One finger rolls this part to focus a pair of opera glasses, 2.33 turns for the whole range and no more than 125 mm of finger travel. From the front face of a fixed plate, a 9.45 mm bush stands out 6.7 mm along the wheel's axis, ringed by a spring stack 11.8 mm across that must be held at 3.3 mm; the hollow spindle to be driven has a knurled end of 7.78 mm from 7.2 to 13.0 mm. The barrels on either side rise 6.7 mm above the wheel's axis where the finger lands, a 9.5 mm cap 0.9 mm high must close the front, and misuse reaches 0.3 N·m. Yearly need: 20,000, in plain view.

Finger travel caps the diameter at 125/(2.33π) = 17 mm, and the barrels call for more than 13.4 mm. I choose 15 mm, which stands 0.8 mm proud and takes 110 mm of travel.

The wheel is turned from straight-knurled C360 brass rod, so its 50 ribs, 0.35 mm deep, come with the stock. Both ends are turned down in tapers below the rib roots, which leaves full ribs only over the middle 7.8 mm. It is then polished and nickel plated.

Inside, the bores step down from the rear. A 12 mm pocket 3.0 mm deep holds the spring stack, and a 10 mm bore clears the bush. A 7.7 mm seat 5.8 mm long grips the knurl 0.08 mm tight. The seat ends at a 1 mm web. Pressing the wheel on until the web meets the spindle sets the spring height without a gauge, and leaves 0.3 mm between wheel and plate.

In front, a recess of 9.6 × 1.0 mm centres the cap and keeps it below the face.

The model, in FreeCAD:

```python
"""Focus wheel. Its z runs forward from its rear face, which lies 0.3 mm in front of the fixed plate."""

import FreeCAD as App
import Part
from FreeCAD import Vector

BREAK, EDGE = 0.2, 0.3  # broken and rounded edges
LEAD_IN = 0.35
STOP_BORE = 6.3
WHEEL_L, WHEEL_GAP, WHEEL_FACE_D, NOSE_D, WHEEL_BACK_D = 14.7, 0.3, 13.5, 13.9, 13.6
RIBS, RIB_D, RIB_ROOT_D, RIB_FROM, RIB_TO = 50, 15, 14.3, 2.6, 10.4  # straight-knurled rod
RIB_GAP, RIB_ROOT_GAP = 0.6, 0.15
RECESS_D, RECESS_DEPTH = 9.6, 1
SLEEVE_ROOM_D, WEB_T = 10, 1  # in the wheel
SEAT_D = 7.7
SEAT_L = 5.8
WAVE_SEAT_D = 12
WAVE_FITTED = 2.9
THRUST_WASHER = (9.6, 11.8, 0.2)  # at each end of the wave washer: bore, outside and thickness
RECESS_Z = WHEEL_L - RECESS_DEPTH
WEB_Z, WAVE_SEAT_Z = RECESS_Z - WEB_T, WAVE_FITTED + 2 * THRUST_WASHER[2] - WHEEL_GAP
FLUTE = [(RIB_D / 2, -RIB_GAP / 2), (RIB_ROOT_D / 2, -RIB_ROOT_GAP / 2), (RIB_ROOT_D / 2, RIB_ROOT_GAP / 2), (RIB_D / 2, RIB_GAP / 2),
         (RIB_D / 2 + 1, RIB_GAP / 2), (RIB_D / 2 + 1, -RIB_GAP / 2)]  # runs out 1 mm beyond the ribs
WHEEL_OUT = [(WHEEL_BACK_D, 0), (RIB_D, RIB_FROM), (RIB_D, RIB_TO), (NOSE_D, RIB_TO + LEAD_IN), (WHEEL_FACE_D, WHEEL_L)]
WHEEL_IN = [(WAVE_SEAT_D + 2 * BREAK, 0), (WAVE_SEAT_D, LEAD_IN), (WAVE_SEAT_D, WAVE_SEAT_Z), (SLEEVE_ROOM_D, WAVE_SEAT_Z), (SLEEVE_ROOM_D, WEB_Z - SEAT_L),
            (SEAT_D + 2 * EDGE, WEB_Z - SEAT_L), (SEAT_D, WEB_Z - SEAT_L + EDGE), (SEAT_D, WEB_Z), (STOP_BORE, WEB_Z), (STOP_BORE, RECESS_Z),
            (RECESS_D, RECESS_Z), (RECESS_D, WHEEL_L)]

points = [Vector(d / 2, 0, z) for d, z in WHEEL_OUT + WHEEL_IN[::-1]]
profile = Part.Face(Part.makePolygon(points + points[:1]))
wheel = profile.revolve(Vector(0, 0, 0), Vector(0, 0, 1), 360)
rim = [e for e in wheel.Edges if isinstance(e.Curve, Part.Circle) and abs(e.Curve.Radius - WHEEL_FACE_D / 2) < 1e-6]
wheel = wheel.makeFillet(EDGE, rim)

points = [Vector(x, y, 0) for x, y in FLUTE]
flute = Part.Face(Part.makePolygon(points + points[:1])).extrude(Vector(0, 0, WHEEL_L))
flutes = [flute.rotated(Vector(0, 0, 0), Vector(0, 0, 1), i * 360 / RIBS) for i in range(RIBS)]

result = wheel.cut(flutes).removeSplitter()
Part.show(result)
```
